This part joins an exoskeleton's thigh strut to the hip and lets the thigh turn 20° each way about its length.

Datum: the turning axis, and the plane 1 mm below the hip knuckle's shoulder. The knuckle's 12 mm journal runs down the axis; from shoulder to end cap it is 22 mm long. Two flanged bushes, 12 × 14 × 9 with a flange 20 × 1, run on it, with 0.2 mm end play wanted. A 5 mm hardened peg, 12.8 mm fore or aft of the axis, reaches 4 mm below the datum and must end the travel.

The strut is a flat band, 30 × 5 mm. Its face passes 10.3 mm outboard of the axis at the datum and leans away from it by 23.6° going down. Its M4 holes lie 20 mm apart across, in rows 5.5 and 13.7 mm below the datum.

The thigh pad pushes fore and aft with 62 N, 250 mm down the axis. Outdoor use; 80 a year.

Two 1 mm flanges and 0.2 mm of play in 22 mm leave a body 19.8 mm high. It is 34 mm wide, a little more than the strut, with a reamed 14 mm bore for both bushes.

The bushes' seats have their middles about 12 mm apart, so 62 N, 240 mm below their middle, loads each with some 1.3 kN, or 13 MPa on 12 × 8 mm. That couple, and threads close to a bore, call for 7075-T6, milled from the block and anodised.

The outer flank is cut at 23.6°, so the strut bolts on flat without a wedge. Its four M4 threads are blind and pass either side of the bore, with more than 2 mm of wall to the bush seat. The peg runs in an arc slot in the top face, 5.4 mm wide and 4.4 deep, whose ends stop it at 20° each way. The slot clears the bush flange by 0.1 mm and leaves 1.5 mm to the side.

The part in FreeCAD (millimetres):

```python
"""Strut socket."""

import math
import FreeCAD as App
import Part
from FreeCAD import Vector

HIP_HINGE = 69  # hip flexion axis down to the abduction pin
THIGH = 325  # hip flexion axis down to the middle of the pad
RANGE = {"hip rotation": (-20, 20)}

HIP_PIVOT = {"bush": 14, "flange": 20, "lip": 1, "barrel": 19.8}
PEG_D = 5
PEG_SLOT_W = 5.4
PEG_SLOT_DEEP = 4.4
KNUCKLE_W = 34
KNUCKLE_T = 16
KNUCKLE_FOOT = (25, -1)
TURN_PEG = 12.8
SOCKET_W = KNUCKLE_W
STRUT_R = 110
TURN_LEAN = round(math.degrees(math.atan2(STRUT_R - KNUCKLE_T / 2 + KNUCKLE_FOOT[1], THIGH - HIP_HINGE - KNUCKLE_FOOT[0])), 1)
STRUT_TOP = HIP_HINGE + 31
STRUT_SCREWS = [(down, across) for down in (5, 14) for across in (-10, 10)]
PITCH = {2.5: 0.45, 3: 0.5, 4: 0.7, 5: 0.8, 6: 1, 8: 1, 12: 1.5}
LEAD_IN, DRILL_POINT = 0.3, 118

DOWN = Vector(0, 0, -1)


def pos(x, y, z):
    return App.Placement(Vector(x, y, z), App.Rotation())


def turn_y(angle):
    return App.Placement(Vector(0, 0, 0), App.Rotation(Vector(0, 1, 0), angle))


def tapped(face, points, m, depth):
    """Blind tapped holes. The pilot drill runs on for two pitches beyond `depth`."""
    pilot = m - PITCH[m]
    run = 2 * PITCH[m]
    point = pilot / 2 / math.tan(math.radians(DRILL_POINT / 2))
    cutter = Part.makeCylinder(m / 2, depth, Vector(0, 0, 0), DOWN).multiFuse([
        Part.makeCylinder(pilot / 2, run, Vector(0, 0, -depth), DOWN),
        Part.makeCone(pilot / 2, 0, point, Vector(0, 0, -depth - run), DOWN),
    ])
    return [cutter.transformed((face * pos(x, y, 0)).toMatrix()) for x, y in points]


def reamed(d, depth):
    """A reamed through hole with a lead-in at its mouth."""
    bore = Part.makeCylinder(d / 2, depth, Vector(0, 0, 0), DOWN)
    return bore.fuse(Part.makeCone(d / 2 + LEAD_IN, d / 2, LEAD_IN, Vector(0, 0, 0), DOWN))


def polar(r, angle):
    return Vector(r * math.cos(math.radians(angle)), r * math.sin(math.radians(angle)), 0)


def arc_slot(r, width, start, end):
    inner, outer = r - width / 2, r + width / 2
    middle = (start + end) / 2
    return Part.Face(Part.Wire([
        Part.Arc(polar(outer, start), polar(outer, middle), polar(outer, end)).toShape(),
        Part.Arc(polar(outer, end), polar(r, end) + polar(width / 2, end + 90), polar(inner, end)).toShape(),
        Part.Arc(polar(inner, end), polar(inner, middle), polar(inner, start)).toShape(),
        Part.Arc(polar(inner, start), polar(r, start) + polar(width / 2, start - 90), polar(outer, start)).toShape(),
    ]))


def peg_slot(joint, towards, r):
    """The slot in which a stop peg meets both ends of a passive joint's range."""
    low, high = RANGE[joint]
    half = (high - low) / 2 - math.degrees((PEG_SLOT_W - PEG_D) / 2 / r)
    return arc_slot(r, PEG_SLOT_W, towards - half, towards + half)


KNUCKLE = pos(KNUCKLE_FOOT[0], 0, KNUCKLE_FOOT[1]) * turn_y(90 + TURN_LEAN)  # the root of the rotation journal, from the abduction pin
SOCKET = KNUCKLE * pos(0, 0, HIP_PIVOT["lip"]) * turn_y(180)
SOCKET_FLANK = SOCKET.inverse() * pos(STRUT_TOP - HIP_HINGE, 0, KNUCKLE_T / 2)


def turn_slot():
    return peg_slot("hip rotation", -90, TURN_PEG)


def make_strut_socket():
    """Turns on the knuckle's journal; its slanted flank carries the strut."""
    flange, barrel = HIP_PIVOT["flange"], HIP_PIVOT["barrel"]
    socket = Part.makeBox(2 * flange, SOCKET_W, barrel, Vector(-flange / 2, -SOCKET_W / 2, -barrel))
    beyond_flank = Part.makeBox(200, 200, 100, Vector(-100, -100, 0))
    socket = socket.cut(beyond_flank.transformed(SOCKET_FLANK.toMatrix()))
    slot = turn_slot().translated(Vector(0, 0, -PEG_SLOT_DEEP))
    socket = socket.cut(slot.extrude(Vector(0, 0, PEG_SLOT_DEEP)))
    socket = socket.cut(reamed(HIP_PIVOT["bush"], barrel))
    for screw in tapped(SOCKET_FLANK, STRUT_SCREWS, 4, 7.5):
        socket = socket.cut(screw)
    return socket


result = make_strut_socket()
Part.show(result)
```
